Between the two gear stages that roll a robot's forearm lies one short shaft. It takes torque from a wheel and passes it to a large gear. Distances run from its motor-side end.

- Two ball bearings, 12 × 28 × 8 mm, at 0 to 8 and 51 to 59 mm.
- Wheel: 14 mm bore, from 10 to 29 mm, with a 2 mm spacer ring between it and the first bearing. Its keyway takes a 5 × 5 × 14 mm key centred at 19.5 mm.
- Large gear: 140 teeth, module 1.25, 20°, profile shift −0.3; face from 31 to 49 mm; centres 96.25 mm apart.
- Play at the large gear: about 0.02 mm, its own teeth being 0.01 mm thin. Shafts are sorted by tooth thickness, and each gearbox gets the thickest that turns freely.
- Peak torque 14 N m, reversing, in grease.
- Yearly need: 1,500.

Module 1.25 at 96.25 mm leaves 14 teeth. So few would be undercut, so the profile is shifted +0.3, which also matches the gear's −0.3.

The root circle is then 15.1 mm. A separate pinion on a 14 mm shaft would have a wall of 0.6 mm, so pinion and shaft are one piece.

At peak the tooth force is 14 / 0.00875 = 1,600 N, and root bending is 1,600 / (18 × 1.25 × 0.33) = 215 MPa. That calls for case-hardened 16MnCr5. The teeth are 21 mm wide, 2 mm past the gear at the wheel's end and 1 mm at the other, and 0.01 mm thin. Hardening warps them by more than that, so they're hobbed with stock on the flanks, which are ground after hardening, to ISO 1328 grade 4.

The wheel's seat is 14.03 mm, a light press, with a keyseat 3 mm deep. It's thinner than the root circle, so the hob runs out over it. The wheel stops against the pinion's end. A 14.5 mm collar, 1 mm long, keeps the 20.75 mm tips off the second bearing. Both journals are ground to 12.01 mm.

CAD program (CadQuery, mm):

```python
"""Roll shaft."""

import math
import cadquery as cq

LEAD_IN = 0.5
PRESS = 0.03
FINE_BACKLASH = 0.01  # off the gear's teeth; fine where this shaft meets the large gear


def spaced(count, first=0):
    return [first + 360 * k / count for k in range(count)]


class Gear:
    def __init__(self, module, teeth, width, shift, backlash):
        self.module = module
        self.teeth = teeth
        self.width = width
        self.shift = shift
        self.backlash = backlash

    @property
    def tip(self):
        return self.module * (self.teeth + 2 + 2 * self.shift)


ROLL_SHAFT = Gear(1.25, 14, 21, 0.3, FINE_BACKLASH)
SHAFT_BEARING = (12, 28, 8)
JOURNAL = SHAFT_BEARING[0] + 0.01  # m5
ROLL_SHAFT_BLANK = [(JOURNAL, 8), (14 + PRESS, 21), (ROLL_SHAFT.tip, ROLL_SHAFT.width), (14.5, 1), (JOURNAL, 8)]
SHAFT_KEY = (5, 14, 19.5, 3)  # width, length, middle and depth on the roll shaft
KEY_FLOOR = 4  # of the keyseat in the roll shaft, from its axis


def stepped(steps):
    """(radius, z) along turned steps, with a chamfer on each outer corner."""
    points, z = [], 0
    diameters = [0] + [d for d, _ in steps] + [0]
    for before, (d, length), following in zip(diameters, steps, diameters[2:]):
        def corner(neighbour, at, inward):
            free = d - neighbour > 3 * LEAD_IN
            return [(d / 2 - LEAD_IN, at), (d / 2, at + inward * LEAD_IN)] if free else [(d / 2, at)]
        points += corner(before, z, 1) + corner(following, z + length, -1)[::-1]
        z += length
    return points


def length_of(steps):
    return sum(length for _, length in steps)


def turn(steps):
    points = [(0, 0), *stepped(steps), (0, length_of(steps))]
    return cq.Workplane("XZ").polyline(points).close().revolve(360, (0, 0, 0), (0, 1, 0))


def teeth_start(steps, gear):
    return length_of(steps[:steps.index((gear.tip, gear.width))])


def gaps(steps, gear):
    """Involute gaps of 20 degrees, with a tooth on x."""
    pressure = math.radians(20)
    pitch = gear.module * gear.teeth / 2
    base, root, top = pitch * math.cos(pressure), pitch - gear.module * (1.25 - gear.shift), gear.tip / 2 + 0.1
    thick = gear.module * (math.pi / 2 + 2 * gear.shift * math.tan(pressure)) - gear.backlash

    def flank(r, side, middle):
        roll = math.acos(min(base / r, 1))
        half = math.pi / gear.teeth - thick / (2 * pitch) - math.tan(pressure) + pressure + math.tan(roll) - roll
        angle = math.radians(middle) + side * half
        return r * math.cos(angle), r * math.sin(angle)

    arcs = 3  # a pinion's flank curves too unevenly for one
    radii = [base + (top - base) * (k / arcs) ** 2 for k in range(arcs + 1)]
    inward = radii[::-1]
    section = cq.Workplane("XY", origin=(0, 0, teeth_start(steps, gear))).circle(top + 2)
    for k, a in enumerate(spaced(gear.teeth, 180 / gear.teeth)):
        start = flank(top, -1, a)
        section = section.lineTo(*start) if k else section.moveTo(*start)
        for r, following in zip(inward, inward[1:]):
            section = section.threePointArc(flank((r + following) / 2, -1, a), flank(following, -1, a))
        section = section.lineTo(*flank(root, -1, a)).lineTo(*flank(root, 1, a)).lineTo(*flank(base, 1, a))
        for r, following in zip(radii, radii[1:]):
            section = section.threePointArc(flank((r + following) / 2, 1, a), flank(following, 1, a))
    return section.close().extrude(gear.width)


width, length, middle, depth = SHAFT_KEY
keyseat = (
    cq.Workplane("YZ", origin=(KEY_FLOOR, 0, 0))
    .center(0, middle)
    .slot2D(length, width, 90)
    .extrude(depth + 1)
)

result = turn(ROLL_SHAFT_BLANK).cut(gaps(ROLL_SHAFT_BLANK, ROLL_SHAFT)).cut(keyseat)
```
